Inside a toy's base, one part has to keep two sliding legs down and straight, hold several loose items in place and carry the main board. Heights are from the floor, x and y from the base's axis, front −y.

It rests on bosses at z 23.6, with screws at (±13.8, 4.2) and (±21.4, −10.2). The sliders run 37° either side of the front; they are 12 wide, with tops at z 23.4, and their springs, 5 across, lie at z 20 in windows through the sliders, 5.3 wide. Over the whole travel these stay open from 14.7 to 20 along the leg from the base's axis. A 90 N load on a foot tries to lift or turn its slider.

Hold down: four contact eyes, tops at z 16.65, on 1.9 pegs at (±18.4, −3.4) and (±18.4, 7.4); an M2.5 nut, top at z 11.3, at (0, 18), whose screw may come through; a slide switch, back at z 10.5, y −13.9, whose wires rise at the front. The board's underside is at z 29.6, its screws at (±9, −6.5). Quantity: 150,000 a year.

Everything to be held lies below one level, so a flat plate with parts hanging from it can hold it all in one move. It is injection moulded in ABS, 2.2 thick, and parted at its underside.

Four screws, two behind and two beside the sliders, resist the lift. Side guides 1.5 thick hang 1.6 down beside each slider with 0.15 of play, so they overlap its flank by 1.4. A thin rib ends 0.2 above each spring and keeps it level.

Four tubes go over the contact pegs and end 0.03 above the contacts. A fifth ends 0.1 above the nut and leaves room for the screw's end. Two ribs stop 0.05 short of the switch.

The switch's wires stand in a notch 3.8 wide, open to the front edge, so the cover goes on after soldering. On top, two bosses and two plain rests carry the board.

The model, in CadQuery:

```python
"""Guide cover."""

import math
import cadquery as cq

THIN = 1.5  # thickness of the side guides
RIB = 1.2
DRAFT, LEAST_DRAFT = 0.8, 0.6
PLAY = 0.15  # a side, in moulded bearings and guides
PILOT_D = 1.8
CLEAR_D = 2.6
BOSS_D = 4.6
SEAM_Z = 19  # height of the leg axes
LEG_SPLAY = 37
SLIDER_W = 12
SLIDER_Z = 1
LEG_SPRING = (0.45, 5, 8, 17, 11.8)  # wire, outside, active coils, free and fitted length
SPRING_PAD, CURB_H, CURBS = (15, 19.7), 1.6, {1: (7, 20.3), -1: (9.6, 20.3)}  # along the leg: ribs that keep a spring level, and the cover's outer and inner side guide
CELL_Y = (-3.4, 7.4)
DECK_Z = 16.4
DOOR_SCREW_Y = 18
NUT_Z = 9.3
CONTACT_T = 0.25
CONTACT_PEG_X = 18.4
CONTACT_PEG_D = 2
COVER_Z, COVER_T = 23.6, 2.2
COVER_SCREWS = [(s * x, y) for x, y in ((13.8, 4.2), (21.4, -10.2)) for s in (1, -1)]  # behind and beside each slider
COVER = [(3.2, 21.2), (5, 10.6), (22, 10.6), (22, -6.6), (24.6, -8), (24.6, -12.4), (20.2, -13.6), (18.6, -12.6), (8.8, -19.6), (1.9, -18.2), (1.9, -14.4)]  # half of it; the switch's wires stand in the open notch at the front
SWITCH_AT = (-13.9, 10.5)  # y and z of the slide switch's back
MAIN_BOARD_Z = 29.6
MAIN_BOARD_HOLES = [(9, -6.5), (-9, -6.5)]
MAIN_BOARD_RESTS = [(9, 5.5), (-9, 5.5)]
NUT_H = 2
DOOR_SCREW_D = 2.5


def rod(start, end, d, draft=DRAFT):
    """A round boss or core pin, d across at its start, widening by its draft toward its end."""
    run = cq.Vector(end) - cq.Vector(start)
    grow = run.Length * math.tan(math.radians(draft))
    return cq.Solid.makeCone(d / 2, d / 2 + grow, run.Length, cq.Vector(start), run)


top, (switch_y, switch_z) = COVER_Z + COVER_T, SWITCH_AT
edge = SLIDER_W / 2 + PLAY

cover = (
    cq.Workplane("XY", origin=(0, 0, COVER_Z))
    .polyline(COVER[::-1] + [(-x, y) for x, y in COVER])
    .close()
    .extrude(COVER_T)
    .edges("|Z")
    .fillet(0.8)
    .faces(">Z")
    .workplane(origin=(0, 0, 0))
    .pushPoints(COVER_SCREWS)
    .hole(CLEAR_D)
)

for s in (1, -1):  # side guides for each slider, and a rib over its spring
    for t, (near, far) in CURBS.items():
        guide = (
            cq.Workplane("XY", origin=(s * t * (edge + THIN / 2), -(near + far) / 2, COVER_Z - CURB_H))
            .box(THIN, far - near, CURB_H, centered=(True, True, False))
            .faces("<Z")
            .edges()
            .chamfer(0.3)
        )
        cover = cover.union(guide.rotate((0, 0, 0), (0, 0, 1), s * LEG_SPLAY))

    near, far = SPRING_PAD
    rib_z = SEAM_Z + SLIDER_Z + LEG_SPRING[1] / 2 + 0.2
    rib = cq.Workplane("XY", origin=(0, -(near + far) / 2, rib_z)).box(
        RIB, far - near, COVER_Z - rib_z, centered=(True, True, False)
    )
    cover = cover.union(rib.rotate((0, 0, 0), (0, 0, 1), s * LEG_SPLAY))

    # holds the slide switch down
    foot, length = switch_z + 0.05, 4 - 1.4
    grow = (COVER_Z - foot) * math.tan(math.radians(LEAST_DRAFT))
    holder = (
        cq.Workplane("XY", origin=(s * (COVER[-1][0] + 0.3 + RIB / 2), switch_y - (1.4 + 4) / 2, foot))
        .rect(RIB, length)
        .workplane(offset=COVER_Z - foot)
        .rect(RIB + 2 * grow, length + 2 * grow)
        .loft(ruled=True)
    )
    cover = cover.union(holder)

for (x, y), rest in zip(MAIN_BOARD_HOLES, MAIN_BOARD_RESTS):  # posts for the main board
    cover = (
        cover.union(rod((x, y, MAIN_BOARD_Z), (x, y, top), BOSS_D))
        .union(rod((*rest, MAIN_BOARD_Z), (*rest, top), 2.2))
        .cut(rod((x, y, MAIN_BOARD_Z), (x, y, COVER_Z), PILOT_D + 0.1, -LEAST_DRAFT))
    )

tubes = [(s * CONTACT_PEG_X, y, DECK_Z + CONTACT_T + 0.03, CONTACT_PEG_D + 0.05) for s in (1, -1) for y in CELL_Y] + [(0, DOOR_SCREW_Y, NUT_Z + NUT_H + 0.1, DOOR_SCREW_D + 0.1)]
for x, y, foot, bore in tubes:  # they hold the contacts and the door's nut down
    cover = cover.union(rod((x, y, foot), (x, y, COVER_Z), bore + 2.1, LEAST_DRAFT)).cut(
        rod((x, y, COVER_Z), (x, y, foot), bore, LEAST_DRAFT)
    )

result = cover
```
